Job: close the shell above the front door's opening and hold that door's safety switch. The column stands outdoors and must reach IP54.

Datum: x from the cabinet's middle, z from the ground, y = 0 at the frame's front face. The neighbours are 2 mm stainless 304: corner posts ending at x -314 and 314, and the roof's underside at z 1,848. The opening's top edge is z 1,815. A collar 3 mm thick, which presses into the door's gasket, is welded to the front face at z 1,818 to 1,821. Everything above it is outside the seal.

The switch has an M12 thread, an 18 mm head in front and a nut 17 across flats behind. Its axis lies at x -260, z 1,797, where its plunger meets the door. The incoming equipment rack needs the room below z 1,760 left of x -245, and below 1,805 elsewhere. The switch spring pushes only lightly. 1,000 a year.

The switch must sit inside the collar to stay dry, yet the strip above the opening lies almost wholly outside it. So the part is a strip with a tongue that hangs down into the opening.

It is one flat piece of 2 mm stainless 304, laser cut, like the posts and roof it is welded to. Staying flat matters: a folded lintel would need bend reliefs at its corners, and these would let water past the gasket.

The strip is 628 x 33 mm and fills the space between posts, opening and roof. Its lower 3 mm stay free under the collar.

The tongue is 24 wide, so the switch's 18 mm head and its nut, 19.6 across the corners, both bear fully. The hole is 12.2 for the M12 thread. The tongue ends at z 1,774, which is 41 mm below the strip and 14 mm above the part of the rack that passes under it.

After welding, it is powder coated with the shell.

CAD program (OpenSCAD, mm):

```openscad
// Front lintel.

$fn = 96;

HEIGHT = 1850;
SKIN = 2;
FRONT_OPEN_X = [-314, 314];
FRONT_OPEN_Z = [128, 1815];
DOOR_SWITCH = [-260, 0, 1797];
eps = 0.01;


// A tongue that carries a door switch.
module switch_tab(t) {
    translate([0, 0, -t / 2])
        cube([24, 46, t], center = true);
}

module switch_hole(t) {
    translate([0, 0, -t - eps])
        cylinder(d = 12.2, h = t + 2 * eps);
}


difference() {
    union() {
        translate([FRONT_OPEN_X[0], 0, FRONT_OPEN_Z[1]])
            cube([FRONT_OPEN_X[1] - FRONT_OPEN_X[0], SKIN, HEIGHT - SKIN - FRONT_OPEN_Z[1]]);
        translate(DOOR_SWITCH) rotate([90, 0, 0]) switch_tab(SKIN);
    }
    translate(DOOR_SWITCH) rotate([90, 0, 0]) switch_hole(SKIN);
}
```
